- Keeps water out of a drone's speed controller where three live terminals come up through its metal lid.
- Datum: centre of the middle terminal, on the lid's flat top; x toward the motor.
- Terminals: 9 mm square with 1 mm corners, at y = −17, 0 and 17. The openings round them are 12.7 mm square.
- A cover closes over them. Its rim is 2 mm wide and runs round x = −9 to 31, y = −37 to 37; it stops 0.8 mm above the lid. On the motor side it has three gaps for the cables, 10.8 mm wide, at the terminals' y. Behind them a rubber cable seal, x = 25 to 29, stands on the gasket.
- Cable lugs at up to 55 V and 100 A sit on the terminals, above the metal lid.
- Heat from the lid, washing water, fertiliser.
- 16,000 a year.

There are two leak paths: under the cover's rim and cable seal, and down round each terminal. A narrow frame would seal only the first. One full sheet, 39.6 x 73.6 mm, seals both and also lies as insulation between the lugs and the metal lid.

The terminal holes are 8.8 mm square, 0.1 mm tight on every side, so the sheet hugs them. It has to bridge less than 2 mm to the edge of the lid's opening. At 1 mm thick it is pressed to the 0.8 mm gap under the rim, a squeeze of 20 %. Under the cable seal it is less: sheet and seal, 1 + 15 mm tall, share the 15 mm between lid and cover, a squeeze of about 6 %. That is the weakest joint, so hose a first sample at the cables and look for water inside. Silicone stands the heat beside 100 A joints. A flat shape with no moulded detail is cut from sheet on a steel-rule die, the cheapest tool for it.

CAD program (CadQuery, mm):

```python
"""Terminal gasket. Hugs the terminals, and lies between their lugs and the case.

The middle terminal's centre, the brief's datum, is at x = 41, y = 0 here; z = 0 is the lid's flat top.
"""

import cadquery as cq

ESC_FRONT = 72
ESC_W = 74
ESC_SPLIT = 32
PHASE_X = 41
PHASE_PITCH = 17
SHEET_T = 1

INSET = 0.2

PHASES = [(PHASE_X, k * PHASE_PITCH) for k in (-1, 0, 1)]
TERMINAL_W = 9

terminals = (
    cq.Workplane("XY")
    .pushPoints(PHASES)
    .rect(TERMINAL_W - 0.2, TERMINAL_W - 0.2)
    .extrude(SHEET_T)
    .edges("|Z")
    .fillet(1)
)

gasket = (
    cq.Workplane("XY")
    .center((ESC_SPLIT + ESC_FRONT) / 2, 0)
    .rect(ESC_FRONT - ESC_SPLIT - 2 * INSET, ESC_W - 2 * INSET)
    .extrude(SHEET_T)
    .edges("|Z")
    .fillet(5 - INSET)
    .cut(terminals)
)

result = gasket
```
